On an indoor load carrier, a rear caster swivels in a 140 mm round hole in the steel floor plate, and this guard keeps the water and grit that it throws up away from the electrics beside it. Taking the swivel axis and the floor plate's top as datum, the electrics start 78 mm inboard, a 10 mm upright wall has its inner face 10 mm inboard and its lower edge 96.5 mm up and ends 48 mm behind, where its top has sloped down to 106.5 mm; a cross wall stands 70 mm ahead and a rail 94.5 mm behind; the caster's moving seat rises to 89 mm, and cables pass above 107 mm, but the only one that crosses the line of the upright wall's inner face behind the axis does so above 132 mm. It carries no load but must survive rough use and wet floors, and 400 a year are needed for the left and right sides.

Only 8 mm lies between the caster's hole and the electrics, so the guard is a plain sheet wall standing 3 mm clear of the hole's edge. One bend turns it into a roof that runs outboard to the upright wall. The roof's underside is 96.5 mm up, level with that wall's lower edge, and leaves over 7 mm above the caster's seat at the top of its travel.

A second bend turns the roof's outer edge up into a lip. The upright wall ends 46 mm before the guard does, and there water and grit would rise past a plain edge and come in over the roof. The lip stands 25 mm above the roof, so that it also backs the low end of the wall, which rises only 7 mm above the roof. Its top is 124.5 mm up, over 7 mm below the cable that crosses there. Only the rear end needs the lip, but it runs the whole length, so that one guard fits both sides. Over the other 118 mm it lies against the wall, and the cables that run along the wall there pass over 3 mm inboard of it. Seam sealer closes its joint with the wall.

It is 3 mm steel, laser-cut and bent twice at an inside radius of 3 mm, so it can be welded to the floor plate and painted with the frame. The length is 164 mm: it starts at the cross wall and stops 0.5 mm short of the rail, which is fitted later. Both ends are alike, so the piece turned round fits the other side.

The model, in CadQuery:

```python
"""Rear well, as it stands on the left side.

x = 0 is the carrier's middle, 145 inboard of the swivel axis; y = 0 is the guard's own middle, 12 behind that axis;
z = 0 is the ground, 33.5 below the floor plate's top.
"""

import cadquery as cq

HALF_L = 376
CLEARANCE = 25
PANEL_IN = 3
PANEL_T = 2
RAIL_IN = PANEL_IN + PANEL_T
RAIL_T = 2.5
RAIL_Y = HALF_L - RAIL_IN
BASE_Z, BASE_T = CLEARANCE + RAIL_T, 6
FLOOR_Z = BASE_Z + BASE_T
WALL_X = 135
FRAME_Y = 204
GUARD_T = 3
WELL_X = 72
WELL_Z = 130
LIP_H = 25  # above the roof; it keeps water and grit out where the upright wall ends

REAR_WELL_L = RAIL_Y - RAIL_T - 0.5 - FRAME_Y
roof = WELL_Z
length = REAR_WELL_L

guard = (
    cq.Workplane("XZ")
    .polyline([
        (WELL_X, FLOOR_Z),
        (WELL_X, roof),
        (WALL_X, roof),
        (WALL_X, roof + GUARD_T + LIP_H),
        (WALL_X - GUARD_T, roof + GUARD_T + LIP_H),
        (WALL_X - GUARD_T, roof + GUARD_T),
        (WELL_X - GUARD_T, roof + GUARD_T),
        (WELL_X - GUARD_T, FLOOR_Z),
    ])
    .close()
    .extrude(length / 2, both=True)
)

# each bend: its inside radius, then its outside radius
for x, z, radius in [
    (WELL_X, roof, GUARD_T),
    (WELL_X - GUARD_T, roof + GUARD_T, 2 * GUARD_T),
    (WALL_X - GUARD_T, roof + GUARD_T, GUARD_T),
    (WALL_X, roof, 2 * GUARD_T),
]:
    guard = guard.edges("|Y").edges(cq.selectors.NearestToPointSelector((x, 0, z))).fillet(radius)

result = guard
```
